A flexible, self-adhesive light strip, 12 mm wide and 3 mm thick, must shine outward round each of the four rounded corners of a warehouse vehicle; that makes 1,200 supports a year. Taking the corner's centre of curvature as datum, the diffuser's inner face runs at a 49 mm radius, and the only fixing surface is the chassis nose, a flat sheet whose outer face lies 30 mm ahead of the datum and ends 9 mm to its inboard side. From 17 mm inboard a circuit board passes 5 mm ahead of that sheet, and the support bears only the strip's few grams and the vehicle's vibration.

The strip needs a smooth curved back, and the nose offers only a flat place beside the corner. A band of 2 mm aluminium 5052 does both: cut by laser, then rolled through a quarter turn to a 32 mm outer radius.

With the strip on it, the lit face lies at 35 mm, so 14 mm remain to the diffuser for the light to spread. The band is 16 mm high, which leaves 2 mm above and below the strip. One leg runs 12 mm along the vehicle's flank, and the other 37 mm inboard across the nose.

That longer leg has two 4.5 mm holes, 17 and 31 mm inboard, where the nose lies behind it. Two screws keep the band from turning. Low button heads stand 2.2 mm high on the 2 mm sheet, so they pass under the circuit board with 0.8 mm to spare. The band is symmetrical about its mid height and can be turned over for the opposite corner.

The part in FreeCAD (millimetres):

```python
"""Strip carrier. Screwed to the tub's nose, it bends round the corner behind the diffuser. It is drawn at the rear right, about the corner's centre of curvature and its own mid height: x points out to the flank, and y out past the nose. Turned over, it serves the left."""

import math

import FreeCAD as App
import Part
from FreeCAD import Vector

REAR = Vector(0, 1, 0)
CLEAR = {3: 3.4, 4: 4.5, 5: 5.5, 6: 6.6, 8: 9}
HALF_L = 500
CORNER_R = 55
STRIP_LEGS = (12, 11)
STRIP_CARRIER = (37, 16)
STRIP_SCREW_X = (17, 31)
NOSE_Y = 475
THIN = 2


def bend(r, z):
    """Quarter arc about the origin, from the flank to the nose."""
    mid = r * math.sqrt(0.5)
    return Part.Arc(Vector(r, 0, z), Vector(mid, mid, z), Vector(0, r, z)).toShape()


STRIP_R = NOSE_Y + THIN - (HALF_L - CORNER_R)
STRIP_SCREWS = [Vector(-x, STRIP_R, 0) for x in STRIP_SCREW_X]

leg, height = STRIP_CARRIER
inner = STRIP_R - THIN
low = -STRIP_LEGS[0]
z = -height / 2

section = Part.Wire([
    Part.makeLine(Vector(STRIP_R, low, z), Vector(STRIP_R, 0, z)),
    bend(STRIP_R, z),
    Part.makeLine(Vector(0, STRIP_R, z), Vector(-leg, STRIP_R, z)),
    Part.makeLine(Vector(-leg, STRIP_R, z), Vector(-leg, inner, z)),
    Part.makeLine(Vector(-leg, inner, z), Vector(0, inner, z)),
    bend(inner, z),
    Part.makeLine(Vector(inner, 0, z), Vector(inner, low, z)),
    Part.makeLine(Vector(inner, low, z), Vector(STRIP_R, low, z)),
])
carrier = Part.Face(section).extrude(Vector(0, 0, height))

for p in STRIP_SCREWS:
    carrier = carrier.cut(Part.makeCylinder(CLEAR[4] / 2, THIN, p, -REAR))

result = carrier
Part.show(result)
```
